A tablet on a telepresence robot rests its lower edge on two small supports, and this is one of them. It mounts on the front of a steel plate with two M3 threads, one 7 mm below the other. Measured from the upper thread and the plate's front face, the tablet's rounded lower edge is 22 mm down, its back 5 mm forward, and it is 7 mm thick; other devices are up to 12 mm thick. The pair carries 0.6 kg, and the tablet must not slip off forward when the screen is tipped to look at the floor. Two hooks at its sides and a loop over its top hold the rest of it back. It should hide little of the screen and have no sharp edges. Quantity: 400 a year.

A narrow strip curled into a hook supports the tablet from below and keeps it from sliding forward, in one piece. I cut it from 2 mm S355, curl it, tumble the edges smooth and powder-coat it.

The curl has an inside radius of 7.5 mm. It therefore opens from 2 to 17 mm in front of the plate, which just takes a 12 mm device standing 5 mm off it. A 7 mm tablet settles into the curve on its rounded edge. The front end rises only 3 mm above the curl's centre, and the strip is 10 mm wide, so little of the screen is covered.

Weight hardly matters: 2.9 N at a lever of 7.5 mm gives about 5 MPa where a screw hole leaves 6.8 mm of width. The 2 mm thickness is there for rough hands. A 25 N pull down on the front end of one support, 17 mm out from the middle of the strip's back, would still give only 94 MPa there.

Two 3.2 mm holes take the M3 screws; two screws also stop it from turning. I plug the holes for the powder coat, which would otherwise narrow them to 3.0 to 3.08 mm.

CAD program (FreeCAD, mm):

```python
"""Finger. Two of these curled strips take the tablet's weight.
X points forward and Z up; the plate's front face lies at X = 33, the upper thread at Y = 0, Z = -12."""

import math
import FreeCAD as App
import Part
from FreeCAD import Vector

SHEET = 2
HOLDER_X = 31
FINGER_W = 10
FINGER_R = 7.5
FINGER_TIP = 3
FINGER_SCREWS = (-19, -12)
FINGER_TOP = -8
TABLET_SIZE = (7, 170, 247)
TABLET_GAP = 5
TABLET_X, TABLET_Z = HOLDER_X + SHEET + TABLET_GAP, -34
FINGER_X, TABLET_ROUND = HOLDER_X + 2 * SHEET + FINGER_R, TABLET_SIZE[0] / 2
FINGER_Z = TABLET_Z + TABLET_ROUND + math.sqrt((FINGER_R - TABLET_ROUND) ** 2 - (FINGER_X - TABLET_X - TABLET_ROUND) ** 2)  # the tablet's round edge lies in the curl

back = HOLDER_X + SHEET
front = FINGER_X + FINGER_R


def point(x, z):
    return Vector(x, -FINGER_W / 2, z)


outline = [
    Part.LineSegment(point(back, FINGER_TOP), point(back, FINGER_Z)),
    Part.Arc(point(back, FINGER_Z), point(FINGER_X, FINGER_Z - FINGER_R - SHEET), point(front + SHEET, FINGER_Z)),
    Part.LineSegment(point(front + SHEET, FINGER_Z), point(front + SHEET, FINGER_Z + FINGER_TIP)),
    Part.LineSegment(point(front + SHEET, FINGER_Z + FINGER_TIP), point(front, FINGER_Z + FINGER_TIP)),
    Part.LineSegment(point(front, FINGER_Z + FINGER_TIP), point(front, FINGER_Z)),
    Part.Arc(point(front, FINGER_Z), point(FINGER_X, FINGER_Z - FINGER_R), point(back + SHEET, FINGER_Z)),
    Part.LineSegment(point(back + SHEET, FINGER_Z), point(back + SHEET, FINGER_TOP)),
    Part.LineSegment(point(back + SHEET, FINGER_TOP), point(back, FINGER_TOP)),
]
p = Part.Face(Part.Wire([c.toShape() for c in outline])).extrude(Vector(0, FINGER_W, 0))
for z in FINGER_SCREWS:
    p = p.cut(Part.makeCylinder(1.6, SHEET, Vector(back, 0, z), Vector(1, 0, 0)))

result = p
Part.show(result)
```
